Quantity: 60 a year. The bracket hangs below a humanoid's upper arm and holds the motor unit that bends its elbow. The datum is the elbow's axis, along x; y is rearward and z up.

Above is the upper arm's turning hub: a 35 mm face at z = 44, centred on y = 7, with a 16 mm pilot, six M3 screws on a 26 mm circle and a 4 mm dowel. A 4 mm cable comes out of its centre and must get away toward −x.

The motor unit is 60 mm across and lies along the axis from x = −46 to 22. Its front face, at x = 22, has a 43 mm nose 3 high and takes six M3 screws on a 52 mm circle.

A front cover is held at x = ±11, z = 9, on a plane at y = −37.

The elbow gives 37 N m at peak. With the arm held out sideways, the forearm and its load bend the bracket with about 17 N m across the axis.

The hub faces down and the motor unit faces sideways, so the bracket is an L: an 8 mm head under the hub and a 5 mm cheek over the unit's face. I mill it from one block of 7075 and bore both pilots, which keeps the two axes square without a bolted corner.

The sideways load is the worst for the cheek. Just below the head it is about 47 mm wide, so 17,000 / (47 × 5² / 6) = 87 MPa. The elbow's own torque acts in the cheek's plane, where it is far stiffer.

The head is counterbored by 3 mm for the hub's screws, with 5 mm left under their heads. A slot 5.5 mm wide runs from the hub's centre toward −x and lets the cable out. At the front the head curves down round the motor unit into a lip, whose face at y = −37 has two M3 threads for the cover.

The model, in FreeCAD:

```python
"""Elbow bracket. Hangs from the yaw module's hub and takes the elbow module; its origin is on the elbow's axis."""

import math
import FreeCAD as App
import Part
from FreeCAD import Vector

CLEAR = {2: 2.4, 2.5: 2.9, 3: 3.4, 4: 4.5, 5: 5.5, 6: 6.6}  # ISO 273 clearance holes
SINK = {2.5: 5, 3: 6, 4: 8, 5: 9.5, 6: 11}  # counterbores for ISO 4762 heads
CABLE_SLOT = 5.5
LEAD_IN = 0.4
SMALL = dict(r=30, bolts=26, hub=17.5, out=13, screw=3)
STACK = dict(plate=5)
DOWEL = dict(d=4)  # clocks a hub to the gear and to the next link
HUB_PILOT = 8
FRONT_MOUNT = (10, 50, 130, 170, 250, 290)
OUTPUT = (30, 90, 150, 210, 270, 330)
ELBOW_AHEAD = 7
ELBOW = dict(face=22, top=44, under=36, upper=((-11, 9), (11, 9)), lip=-37)
X, Y, Z = Vector(1, 0, 0), Vector(0, 1, 0), Vector(0, 0, 1)


def pos(x, y, z=0):
    return App.Placement(Vector(x, y, z), App.Rotation())


def turned(axis, angle):
    return App.Placement(Vector(0, 0, 0), App.Rotation(axis, angle))


def side(x):
    """The plane at x for profiles in (y, z)."""
    return App.Placement(Vector(x, 0, 0), App.Rotation(Vector(1, 1, 1), 120))


def polar(r, angles):
    return [(r * math.cos(math.radians(a)), r * math.sin(math.radians(a))) for a in angles]


def outline(corners, plane):
    """A face through corners (u, v), or (u, v, radius) where they are rounded."""
    points = [plane.multVec(Vector(c[0], c[1], 0)) for c in corners]
    arcs, ends = [], []
    for i, corner in enumerate(corners):
        p = points[i]
        if len(corner) < 3:
            arcs.append(None)
            ends.append((p, p))
            continue
        radius = corner[2]
        back = (points[i - 1] - p).normalize()
        ahead = (points[(i + 1) % len(points)] - p).normalize()
        half = back.getAngle(ahead) / 2
        reach = radius / math.tan(half)
        middle = p + (back + ahead).normalize() * (radius / math.sin(half) - radius)
        start, end = p + back * reach, p + ahead * reach
        arcs.append(Part.Arc(start, middle, end).toShape())
        ends.append((start, end))
    edges = []
    for i, arc in enumerate(arcs):
        if arc:
            edges.append(arc)
        edges.append(Part.LineSegment(ends[i][1], ends[(i + 1) % len(ends)][0]).toShape())
    return Part.Face(Part.Wire(edges))


def oblong(u0, u1, v0, v1, radius, plane):
    return outline([(u0, v0, radius), (u1, v0, radius), (u1, v1, radius), (u0, v1, radius)], plane)


def teardrop(r, right, left, plane):
    """A face that runs anticlockwise round a circle at the origin and the corners right and left."""
    start = math.degrees(math.atan2(left[1], left[0]) + math.acos(r / math.hypot(*left)))
    end = math.degrees(math.atan2(right[1], right[0]) - math.acos(r / math.hypot(*right))) + 360
    spots = polar(r, (start, (start + end) / 2, end)) + [right, left]
    a, b, c, d, f = [plane.multVec(Vector(u, v, 0)) for u, v in spots]
    return Part.Face(Part.Wire([Part.Arc(a, b, c).toShape()] + Part.makePolygon([c, d, f, a]).Edges))


def holes(places, d, depth, lead_in=0):
    tools = []
    for place in places:
        down = place.Rotation.multVec(Vector(0, 0, -1))
        tools.append(Part.makeCylinder(d / 2, depth, place.Base, down))
        if lead_in:
            tools.append(Part.makeCone(d / 2 + lead_in, d / 2, lead_in, place.Base, down))
    return tools


def screw_holes(places, size, depth, sunk=0):
    tools = holes(places, CLEAR[size], depth)
    if sunk:
        tools += holes(places, SINK[size], sunk)
    return tools


def module_seat(m, place, depth):
    """The pilot bore and bolt circle that take a module's face; place looks toward the module."""
    bolts = [place * pos(x, -y) for x, y in polar(m["bolts"], FRONT_MOUNT)]
    return holes([place], 2 * m["hub"] + 8, depth, LEAD_IN) + screw_holes(bolts, 3, depth)


def hub_seat(m, place, thick):
    """The pilot bore, bolt circle and dowel hole that take an output hub; place looks toward the hub."""
    seats = [place * pos(x, y, -thick) * turned(X, 180) for x, y in polar(m["out"], OUTPUT)]
    return (holes([place], 2 * HUB_PILOT, thick, LEAD_IN)
            + screw_holes(seats, m["screw"], thick, sunk=thick - STACK["plate"])
            + holes([place * pos(m["out"], 0)], DOWEL["d"], min(thick, 9)))


ELBOW_MODULE = pos(ELBOW["face"], 0, 0) * turned(Y, 90) * turned(Z, 90)
ELBOW_FEET = [pos(x, ELBOW["lip"], z) * turned(X, 90) for x, z in ELBOW["upper"]]

face, top, under, lip = ELBOW["face"], ELBOW["top"], ELBOW["under"], ELBOW["lip"]
plate = teardrop(SMALL["r"], (28, top), (-16, top), side(face)).extrude(Vector(STACK["plate"], 0, 0))
roof = Part.makeBox(20 + face, 50, top - under, Vector(-20, -22, under))
hook = outline([(-22, top), (-22, 32, 10), (lip, 15, 6), (lip, 4), (-31, 4), (-28.5, 15, 20), (-15, under, 10), (0, under), (0, top)],
               side(-20)).extrude(Vector(20 + face, 0, 0))  # a lip for the shell's screws
bracket = roof.multiFuse([hook, plate]).removeSplitter()

cuts = module_seat(SMALL, ELBOW_MODULE * turned(X, 180), STACK["plate"])
cuts += hub_seat(SMALL, pos(0, ELBOW_AHEAD, top), top - under)
cuts.append(oblong(-17, 0, ELBOW_AHEAD - CABLE_SLOT / 2, ELBOW_AHEAD + CABLE_SLOT / 2, 2.4,
                   pos(0, 0, under)).extrude(Vector(0, 0, top - under)))  # cable way
cuts += holes(ELBOW_FEET, 3, 9)

result = bracket.cut(cuts).removeSplitter()
Part.show(result)
```
